On top of an upright square steel tube, 40 mm outside with 1.5 mm walls and open at the foot, sits a stub antenna, and this part joins the two. The antenna's jack has an M12 stud 14 mm long under an 18 mm hexagon, and its lead, with a plug 9 mm across already fitted, must pass down into the tube; one M5 x 10 screw comes in through a 5.5 mm hole in the tube's wall, 15 mm below its end. It stands in rain and brushes past branches, and 200 a year are made.

Everything here lies on one axis except a single screw, so I turn it from 6061 bar and anodise it against the weather.

The spigot is 36.6 mm across in a 37 mm opening and 30 mm long, which steadies the antenna. A 45 mm head rests on the tube's flats. It leaves the tube's corners uncovered, but water runs out at the open foot.

The through bore is 10.2 mm. It passes the 9 mm plug and is also the tapping size for M12, so one drill serves both. The thread goes 18 mm deep for the 14 mm stud. The M5 thread runs from the spigot's side to the bore, 15 mm below the shoulder. The screw enters 8.3 mm of the 13 mm there and cannot touch the lead. The head is 45 mm high with a 3 mm chamfer.

The part in build123d (millimetres):

```python
"""Antenna base."""

from build123d import *

TUBE_WALL = 1.5
TUBE = 40
BASE_D, BASE_H, BASE_SPIGOT, BASE_DEPTH, BASE_BORE, BASE_SCREW, BASE_THREAD = 45, 45, TUBE - 2 * TUBE_WALL - 0.4, 30, 10.2, 15, 18
X, Y, Z = Vector(1, 0, 0), Vector(0, 1, 0), Vector(0, 0, 1)
UP = (Align.CENTER, Align.CENTER, Align.MIN)


def at(x, y, z, up=Z, along=None):
    """A place whose z axis points along up, and whose x axis along along."""
    return Location(Plane((x, y, z), x_dir=along or (Y if abs(up.X) > 0.9 else X), z_dir=up))


def turned(profile):
    """A body of revolution about z from its corners (diameter, z)."""
    with BuildPart() as part:
        with BuildSketch(Plane.XZ):
            Polygon(*[(d / 2, z) for d, z in profile], align=None)
        revolve(axis=Axis.Z)
    return part.part


def antenna_base_profile():
    return [(BASE_SPIGOT - 2, -BASE_DEPTH), (BASE_SPIGOT, 1 - BASE_DEPTH), (BASE_SPIGOT, 0), (BASE_D, 0)], [(BASE_D, BASE_H - 3), (BASE_D - 6, BASE_H)]


spigot, head = antenna_base_profile()
with BuildPart() as part:
    add(turned([(BASE_BORE, -BASE_DEPTH), *spigot, *head, (BASE_BORE, BASE_H)]))
    with Locations((0, 0, BASE_H)):
        Hole(12 / 2, BASE_THREAD)
    with Locations(at(0, 0, -BASE_SCREW, -X)):
        Cylinder(5 / 2, BASE_D, align=UP, mode=Mode.SUBTRACT)

result = part.part
```
